We need 3,000 of these a year: the sliding jaw of a sealed gripper, three to a gripper at 120°.

Zero is the middle of its outer end, at radius 32 when open. It slides 4.2 mm inward in a hard-anodised guide 14.02 square, corners 5, from 8.8 to about 21 behind zero. It is pushed in through a rubber lip that wipes it all round.

A wedge drives it with a T-hook 7.5 wide and 2.6 thick on a 3.3 web, sloping 40° from the gripper's axis, inward going up. The hook's outer face passes 18.9 behind zero and 1.8 below. At assembly it comes down from above, the jaw 2.7 further out.

Fingers fix to two M3 threads at 7 pitch, with 5 H8 sleeve seats 1.3 deep. They may put 300 N on it, 27 beyond zero or 40 to one side. Expect grit.

Sliding wear and a 12 N m roll moment call for a hard, square-sided jaw. I mill it from 16MnCr5 bar, case-harden it, grind it on its flats and corners, and black it. It is 14 mm square with 5 mm corners, which the wiping lip can follow.

At 26 mm long it reaches right through the guide. At that length the three inner ends would collide when closed, so each is mitred at 60° to its centre line, with 0.4 mm left between neighbours. The last 4 mm taper by 10°, to lead the jaw through its seal.

The T-slot is 8 mm wide and 2.7 deep, behind lips 2.2 mm thick with a 4.3 mm gap. That leaves the hook 0.1 mm across its thickness and 0.25 each side, so the guide alone takes the moments. A step in the inner end bares the lips, and a lead-in between their tips guides the web in.

CAD program (build123d, mm):

```python
"""Jaw."""

import math
from build123d import *

COARSE = {2: 0.4, 3: 0.5, 4: 0.7, 5: 0.8}  # ISO 261 pitches
DRILL_POINT = 140
BREAK = 0.2  # at the mouths of holes
JAW_Z, JAW_W, JAW_CORNER, JAW_EDGE = 39, 14, 5, 0.3
JAW_SHUT, JAW_STROKE = 28, 4  # radius of the end face, closed
JAW_OPEN = JAW_SHUT + JAW_STROKE
LOST_MOTION = 0.2  # what the play of hook and guide takes of the wedge's travel
JAW_TRAVEL = JAW_STROKE + LOST_MOTION
JAW_L, MITRE_GAP = 26, 0.2
JAW_TAPER, JAW_TAPER_L = 10, 4  # leads the inner end through its seal
STEP_L, STEP_Z, LIP_LEAD = 2.5, 3, 0.4  # a step lays the slot's lips bare, so that the hook can land on them from above
FINGER_M, FINGER_PITCH, FINGER_THREAD, FINGER_DEPTH = 3, 7, 6.5, 8  # depths
SLEEVE_D, SLEEVE_DEPTH = 5, 1.3
SLOPE = 40  # from the centre line
HEAD_Z = 37.2
HOOK_FOOT, HOOK_W, HOOK_T = 13.1, 7.5, 2.6  # the slope's plane meets that of the head's underside at HOOK_FOOT
NECK_W = 4.3
LIP_T = 2.2
HOOK_PLAY, HOOK_SIDE_PLAY = 0.1, 0.5  # the three hooks run free, and the guides alone take the jaws' moments


def polar(angle, out, side=0, z=0):
    """The point that lies out along a direction, and to its side."""
    c, s = math.cos(math.radians(angle)), math.sin(math.radians(angle))
    return (out * c - side * s, out * s + side * c, z)


def slope_plane(angle, out, z):
    """Square to a hook's slope through a point of its face: x out of that face, z up the slope."""
    c, s = math.cos(math.radians(SLOPE)), math.sin(math.radians(SLOPE))
    return Plane(polar(angle, out, 0, z), x_dir=polar(angle, c, 0, s), z_dir=polar(angle, -s, 0, c))


def tap_drill(m):
    return m - COARSE[m]


def point(d):
    """Length of a drill's point."""
    return d / 2 / math.tan(math.radians(DRILL_POINT / 2))


def half_section(outline):
    """A sketch to revolve about z, from (diameter, z) corners."""
    with BuildSketch(Plane.XZ) as section:
        with BuildLine():
            Polyline(*[(d / 2, z) for d, z in outline], close=True)
        make_face()
    return section.sketch


def hole(*steps, mouth=0, flat=False):
    """The room of a stepped hole below z = 0, from (diameter, depth) steps; it ends in the drill's point."""
    d = steps[0][0]
    outline, top = [(0, 0)] + ([(d + 2 * mouth, 0)] if mouth else []), mouth
    for d, depth in steps:
        outline += [(d, -top), (d, -depth)]
        top = depth
    with BuildPart() as room:
        revolve(half_section(outline + [(0, -top - (0 if flat else point(d)))]), Axis.Z)
    return room.part


SLOT_FLOOR = (HOOK_FOOT - JAW_OPEN, HEAD_Z - JAW_Z)
SLOT_H, JAW_FACE = HOOK_T + HOOK_PLAY, HOOK_T + HOOK_PLAY + LIP_T
MITRE_APEX = MITRE_GAP / math.sin(math.radians(60)) - (JAW_OPEN - JAW_TRAVEL)


def mitre(side):
    """Where the mitre lies along the jaw, so far from its middle."""
    return MITRE_APEX + abs(side) / math.tan(math.radians(60))


with BuildPart() as jaw:
    with BuildSketch(Plane.YZ):
        RectangleRounded(JAW_W, JAW_W, JAW_CORNER)
    extrude(amount=JAW_TAPER_L - JAW_L)
    extrude(jaw.faces().sort_by(Axis.X)[0], amount=JAW_TAPER_L, taper=JAW_TAPER)
    fillet(jaw.faces().sort_by(Axis.X)[-1].edges(), JAW_EDGE)
    # Mitres, so that the three jaws can meet
    with BuildSketch():
        Polygon((MITRE_APEX, 0), (mitre(JAW_W), -JAW_W), (1, -JAW_W), (1, JAW_W), (mitre(JAW_W), JAW_W), align=None)
    extrude(amount=JAW_W, both=True, mode=Mode.INTERSECT)
    # Sloping inner face, and the T-slot for the wedge's hook
    with BuildSketch(slope_plane(0, *SLOT_FLOOR)):
        Rectangle(SLOT_H, HOOK_W + HOOK_SIDE_PLAY, align=(Align.MAX, Align.CENTER))
        Rectangle(JAW_FACE, NECK_W, align=(Align.MAX, Align.CENTER))
        with Locations((-JAW_FACE, 0)):
            Rectangle(JAW_W, 2 * JAW_W, align=(Align.MAX, Align.CENTER))
    extrude(amount=JAW_L, both=True, mode=Mode.SUBTRACT)
    # The hook's way in: the step over the lips, and a lead-in between their tips
    with Locations((STEP_L - JAW_L, 0, STEP_Z)):
        Box(JAW_L, JAW_W, JAW_W, align=(Align.MAX, Align.CENTER, Align.MIN), mode=Mode.SUBTRACT)
    with BuildSketch():
        with Locations((-JAW_L, 0)):
            RegularPolygon(NECK_W / 2 + LIP_LEAD, 4)
    extrude(amount=JAW_W, both=True, mode=Mode.SUBTRACT)
    # Finger threads with their sleeve seats
    with Locations(Plane.YZ), GridLocations(0, FINGER_PITCH, 1, 2):
        add(hole((SLEEVE_D, SLEEVE_DEPTH), (FINGER_M, FINGER_THREAD), (tap_drill(FINGER_M), FINGER_DEPTH), mouth=BREAK / 2), mode=Mode.SUBTRACT)

result = jaw.part
```
